- A sheet-metal box on the side of a robot's lift is fixed at its inner end only. This part ties the outer end to a plate that overhangs it.
- Above: the underside of a 12 mm aluminium plate, with one M4 thread.
- Below, on the same axis: the box's top, 1.5 mm aluminium sheet with a 4.5 mm hole. The faces are parallel and 8 mm apart.
- The screw comes up from inside the box.
- The plate's free edge is 33 mm from the axis.
- Load: a box of roughly 1 kg, about 10 N, moving up and down with the lift.
- In view, in a clean enclosure. 200 a year.

Ten newtons is nothing for an M4 screw. The thing to look after is the thin sheet, which would be drawn up into the gap if the screw were tightened with nothing between.

So the part is a plain round spacer, 8 mm long to fill the gap exactly. It is 30 mm across, which backs the sheet well beyond the screw's 7 mm head and keeps the box's top parallel to the plate. It still ends 18 mm short of the plate's edge.

It is turned from 6061 bar with a 4.5 mm bore and 0.4 mm chamfers, and nickel-plated because it shows. An M4 x 16 screw passes sheet and spacer and has 6.5 mm left for the thread.

CAD program (CadQuery, mm):

```python
"""Hanger."""

import cadquery as cq

CLEARANCE = {2: 2.4, 2.5: 2.9, 3: 3.4, 4: 4.5, 5: 5.5, 6: 6.6, 8: 9.0, 10: 11.0}
PLATE = 12
BODY_TOP = 560
BODY_ROOF = BODY_TOP - PLATE
HIGH_BOX_Z = (351, 540)
HANGER_D = 30
LEAD = 0.4

hanger = (
    cq.Workplane("XY")
    .circle(HANGER_D / 2)
    .circle(CLEARANCE[4] / 2)
    .extrude(BODY_ROOF - HIGH_BOX_Z[1])
    .faces("<Z or >Z")
    .edges()
    .chamfer(LEAD)
)

result = hanger
```
